A palm-sized quadcopter with folding arms needs the upper half of its body, which closes the lower half at 19.7 mm above ground on a 42 mm circle, with both flanks drawn in to 13.3 mm from the centre, and carries a dome at 25 mm. On each diagonal, 26.5 mm from the centre, it guides an arm hub 11.4 mm across, with its top at 22.6 mm and a 3.3 mm bore, through 108° anticlockwise and against a tilting moment of 170 N mm; below that bore a stub ends at 16.6 mm, from which a 1.2 mm screw projects 3.2 mm, and two 0.6 mm leads cross the hub's inner rim into the body, through a fork of the lower half that is 2.8 mm wide at the seam and has its top at 23.7 mm. The dome brings a rim of 21.4 mm radius, four tongues 2.3 × 1.2 mm centred 22.5 mm out on the diagonals and 1.2 mm screws at (0, ±16), the cell's leads arch up to 29 mm, and the circuit board's top at 18.4 mm must be held down near (3.4, 18) when a charging plug is pushed in from below; 200,000 a year. Each arm's beam is 7.5 mm wide, with its top at 21.85 mm, and points straight outward when open. At the nose, toward -y, the two halves hold a 6 mm lens centred on the seam, with a 7.4 mm flange inside the wall.

The hinges settle this shape. A round lug covers each hub with its underside at 22.7 mm, 0.1 mm above it. From the lug hangs a post, 3.2 mm thick at the top and 3.1 mm at its end. It lands on the stub, and its 1 mm cored hole leaves about 1 mm of wall round the screw. The post is thus both the pivot and the clamp.

Under each lug a channel 3.2 mm wide lets the leads in, below a roof 1.2 mm thick.

The deck is 0.9 mm thick and open in the middle to 18.9 mm radius, but only to 12 mm from the centre at the flanks, so the cell's leads can rise. Two ears reach in to carry the dome's screws, and four slots take its tongues with 0.2 mm of play. A rib on the tail wall ends 0.1 mm above the board and takes the plug's push.

It is moulded in ABS and parted at the seam. The core rises under the lugs, so no slide is needed.

The part in CadQuery (millimetres):

```python
"""Upper body."""

import math
import cadquery as cq

CORNERS = {"front left": 225, "front right": 315, "rear right": 45, "rear left": 135}
HINGE_CIRCLE_R = 26.5
FOLD = 108  # anticlockwise, until the beam lies against the body
WALL = 0.9  # the least that ABS fills
DRAFT = 1
BODY_SEAM = 19.7
PLAY = 0.2  # running play of moulded pieces
DRUM_R = 21
DECK_Z = 25
CROSS_HALF = 18.7  # the square that the four wings lie on
WAIST = 13.3
WAIST_ANGLE = 26
WING_TIP = (CROSS_HALF - WAIST) / math.tan(math.radians(WAIST_ANGLE))
HATCH_R, HATCH_EAR_W = 18.9, 4.2  # opening in the deck for the cell's leads and the aerial, and its ears for the dome's screws
BREATHER_R, BREATHER_L = 19.6, 15  # let air under the dome, from the flanks
LEAD_WAY_W, LEAD_WAY_Z = 3.2, 23.8  # the leads' way from each hinge into the body, under a thicker roof that carries the lug
HUB_R = 5.7
SOCKET_R = HUB_R + PLAY
CUP_R = SOCKET_R + WALL
SHROUD_Z = 22.6
SHROUD_END = 43  # degrees clockwise of the open arm, where the shroud ends; the arm's stop is below it, on the lower half
SEAT_R, SEAT_H = 22.2, 0.45  # ledges on the lugs, beside the dome's tabs
LUG_R, LUG_Z = 6.2, 22.7
POST_D, POST_Z, POST_DRAFT = 3.2, 16.6, 0.55
BEAM_W = 7.5
COLLAR_Z = 26.7
DOME_R = 21.4
TAB_W, TAB_R, TAB_TONGUE = 2.3, 23.1, 1.2
DOME_SCREWS = ((0, -16), (0, 16))
LENS_D = 6
LENS_NECK = 1.5
PILOT_D = 1
CLEAR_D = 1.4
BOARD_Z, BOARD_T = 17.8, 0.6
BOARD_TOP = BOARD_Z + BOARD_T
BOARD_STOP_X, BOARD_STOP_Y = 3.4, (17.2, 19.1)  # a rib of the upper body holds the board down against the charging plug


def polar(r, angle):
    return r * math.cos(math.radians(angle)), r * math.sin(math.radians(angle))


def lean(height, angle=DRAFT):
    return height * math.tan(math.radians(angle))


def turn(angle):
    return cq.Location((0, 0, 0), (0, 0, 1), angle)


def hinge(angle):
    """The frame of the hinge at that corner: x outward along the open arm."""
    return turn(angle) * cq.Location((HINGE_CIRCLE_R, 0, 0))


HINGES = [hinge(angle) for angle in CORNERS.values()]
HALF_TURNS = [turn(0), turn(180)]


def placed(part, places):
    """Copies of a part, one in each of the frames."""
    return cq.Workplane().newObject([part.val().moved(place) for place in places])


def turned(*profile, start=0, sweep=360):
    """A profile of (r, z) corners, turned about z."""
    solid = cq.Workplane("XZ").polyline(profile).close().revolve(sweep, (0, 0, 0), (0, 1, 0))
    return solid.rotate((0, 0, 0), (0, 0, 1), start)


def cone(r0, z0, r1, z1, **arc):
    return turned((0, z0), (r0, z0), (r1, z1), (0, z1), **arc)


def drafted(corners, z0, z1, grow0, grow1):
    """A prism whose outline is moved outward by grow0 at z0 and by grow1 at z1."""
    outlines = []
    for z, grow in ((z0, grow0), (z1, grow1)):
        outline = cq.Wire.makePolygon([cq.Vector(x, y, z) for x, y in corners], close=True)
        if grow:
            outline = outline.offset2D(grow, "intersection")[0]
        outlines.append(outline)
    return cq.Workplane(obj=cq.Solid.makeLoft(outlines, True))


def rectangle(x0, y0, x1, y1):
    return (x0, y0), (x1, y0), (x1, y1), (x0, y1)


def waist_outline(reach):
    """The hollow of the right flank, out to y = reach on each side."""
    x = WAIST + lean(reach, WAIST_ANGLE)
    return (WAIST, 0), (x, -reach), (x + 8, -reach), (x + 8, reach), (x, reach)


def swing_outline():
    """What the beam sweeps, in a hinge's frame. The lower half stops the arm at its two straight sides; this half is cut a little wider."""
    half, reach = BEAM_W / 2, 11
    folded = [(turn(FOLD) * cq.Location((x, half, 0))).toTuple()[0][:2] for x in (reach, 0)]
    heel = polar(CUP_R + 0.4, -SHROUD_END)
    return (0, 0), heel, (reach, heel[1]), (reach, reach), *folded


def upper_swing_room():
    return drafted(swing_outline(), BODY_SEAM - 1, LUG_Z, 0.1, 0.1 - lean(LUG_Z - BODY_SEAM + 1))


def upper_waist():
    top = DECK_Z - WALL
    return drafted(waist_outline(WING_TIP + 0.3), BODY_SEAM - 1, top, lean(1), -lean(top - BODY_SEAM))


def body_room(z, taper, wall):
    """The room inside a body half, from the seam to its floor or roof at z."""
    depth, seam = abs(z - BODY_SEAM), BODY_SEAM + math.copysign(0.01, BODY_SEAM - z)
    return (
        cone(DRUM_R - wall, seam, DRUM_R - wall - lean(depth, taper), z)
        .cut(placed(drafted(waist_outline(16), seam, z, WALL, WALL + lean(depth)), HALF_TURNS))
        .cut(placed(cone(CUP_R, seam, CUP_R + lean(depth), z), HINGES))
    )


def lens_port():
    """The opening across the seam, for the lens."""
    return (
        cq.Workplane("XZ")
        .workplane(offset=DRUM_R - LENS_NECK)
        .moveTo(0, BODY_SEAM)
        .circle((LENS_D + PLAY) / 2)
        .extrude(3)
    )


def pilot(mouth, bottom):
    """The cored hole for a thread-forming screw, with its lead-in."""
    r, way = PILOT_D / 2, math.copysign(1, bottom - mouth)
    return turned((0, mouth), (r + 0.2, mouth), (r, mouth + 0.3 * way), (r, bottom), (0, bottom))


def on_roof():
    return cq.Workplane("XY", origin=(0, 0, DECK_Z - WALL))


def breather():
    """Through the deck where it overhangs the right flank"""
    reach = BREATHER_L / 2
    tip, front, _, _, back = [(x + 0.3, y) for x, y in waist_outline(reach)]
    rim = math.sqrt(BREATHER_R**2 - reach**2)
    return (
        on_roof()
        .moveTo(rim, -reach)
        .threePointArc((BREATHER_R, 0), (rim, reach))
        .lineTo(*back)
        .lineTo(*tip)
        .lineTo(*front)
        .close()
        .extrude(WALL)
        .edges("|Z")
        .fillet(0.3)
    )


def hatch():
    """The opening in the deck, clear of the flanks and of the ears for the dome's screws"""
    flank = on_roof().polyline(waist_outline(16)).close().extrude(WALL).translate((-WALL - 0.4, 0, 0))
    ears = (
        on_roof()
        .pushPoints([(x, y * 1.4) for x, y in DOME_SCREWS])
        .slot2D(abs(DOME_SCREWS[0][1]) * 0.7 + HATCH_EAR_W, HATCH_EAR_W, 90)
        .extrude(WALL)
    )
    return on_roof().circle(HATCH_R).extrude(WALL).cut(placed(flank, HALF_TURNS)).cut(ears)


def make_upper_body():
    height, roof_z = DECK_Z - BODY_SEAM, DECK_Z - WALL
    body = cone(DRUM_R, BODY_SEAM, DRUM_R - lean(height), DECK_Z)
    # a shroud on the clockwise side of each hinge, and the wing tip that it grows from
    shroud = turned((0, BODY_SEAM), (CUP_R + 0.05, BODY_SEAM), (CUP_R, SHROUD_Z), (LUG_R - 0.2, SHROUD_Z + 0.6), (0, SHROUD_Z + 0.6), start=180, sweep=180 - SHROUD_END + 8)
    body = body.union(placed(shroud, HINGES))
    body = body.union(placed(cone(CUP_R + 0.12, BODY_SEAM, CUP_R + 0.03, DECK_Z - 0.2, start=136, sweep=84), HINGES))
    for tip in (rectangle(WING_TIP, -CROSS_HALF, WING_TIP + 2, 2 - CROSS_HALF), rectangle(CROSS_HALF - 2, WING_TIP - 0.6, CROSS_HALF, WING_TIP + 2)):
        body = body.union(placed(drafted(tip, BODY_SEAM, SHROUD_Z - 0.2, 0, -lean(SHROUD_Z - BODY_SEAM)), HALF_TURNS))
    body = body.cut(placed(upper_waist(), HALF_TURNS))
    # round lugs over the room that the arms swing in
    lug = turned((0, LUG_Z), (LUG_R, LUG_Z), (LUG_R - 0.04, DECK_Z - 0.2), (LUG_R - 0.24, DECK_Z), (0, DECK_Z))
    body = body.cut(placed(upper_swing_room(), HINGES)).union(placed(lug, HINGES))
    body = body.cut(body_room(roof_z, DRAFT, WALL))
    body = (
        body.cut(placed(lug_room(), HINGES))
        .union(placed(pivot_post(), HINGES))
        .union(placed(dome_seat(), HINGES))
    )
    # hatch, breathers, slots for the dome's tabs, holes for its screws
    tab_slots = (
        on_roof()
        .polarArray(TAB_R - TAB_TONGUE / 2, 45, 360, 4)
        .rect(TAB_TONGUE + PLAY, TAB_W + PLAY)
        .extrude(WALL)
    )
    screw_holes = on_roof().pushPoints(DOME_SCREWS).circle(CLEAR_D / 2).extrude(WALL)
    body = body.cut(hatch()).cut(placed(breather(), HALF_TURNS)).cut(tab_slots).cut(screw_holes)
    return body.cut(lens_port()).union(board_stop())


def board_stop():
    """A rib on the tail's wall, which reaches down to the board's edge over the charging socket"""
    (front, back), half, foot, roof_z = BOARD_STOP_Y, WALL / 2, BOARD_TOP + PLAY / 2, DECK_Z - WALL
    lower, upper = [
        drafted(rectangle(BOARD_STOP_X - half, front, BOARD_STOP_X + half, end), z0, roof_z, lean(z0 - foot, 0.6), lean(roof_z - foot, 0.6))
        for z0, end in ((foot, back), (BODY_SEAM, DRUM_R - WALL))
    ]
    return lower.union(upper)


def lug_room():
    """The hub's socket, the hollow of the lug over it, and the leads' way into the body"""
    roof_z = DECK_Z - WALL
    socket = turned((0, BODY_SEAM), (SOCKET_R + 0.05, BODY_SEAM), (SOCKET_R, LUG_Z), (LUG_R - WALL, LUG_Z), (LUG_R - WALL - 0.05, roof_z), (0, roof_z))
    lead_way = drafted(rectangle(-CUP_R - 1, -LEAD_WAY_W / 2, 0, LEAD_WAY_W / 2), BODY_SEAM, LEAD_WAY_Z, lean(LEAD_WAY_Z - BODY_SEAM), 0)
    return socket.union(lead_way)


def pivot_post():
    """The post that the hub turns on; its chamfered end finds the sleeve"""
    roof_z, end = DECK_Z - WALL, post_radius(POST_Z)
    post = turned((0, POST_Z), (end - 0.3, POST_Z), (end, POST_Z + 0.3), (POST_D / 2, roof_z), (POST_D / 2, roof_z + 0.1), (0, roof_z + 0.1))
    return post.cut(pilot(POST_Z, roof_z))


def post_radius(z):
    return POST_D / 2 - lean(DECK_Z - WALL - z, POST_DRAFT)


def dome_seat():
    """Two low ledges along the dome's rim, in a hinge's frame."""
    rim, top = DOME_R + PLAY / 2, DECK_Z + SEAT_H
    return (
        turned((rim, DECK_Z), (SEAT_R, DECK_Z), (SEAT_R - 0.1, top), (rim + 0.1, top))
        .translate((-HINGE_CIRCLE_R, 0, 0))
        .intersect(cone(LUG_R - 0.3, DECK_Z, LUG_R - 0.35, top))
        .cut(cq.Workplane().box(2 * LUG_R, TAB_W + 2 * PLAY, 2 * COLLAR_Z))
    )


result = make_upper_body()
```
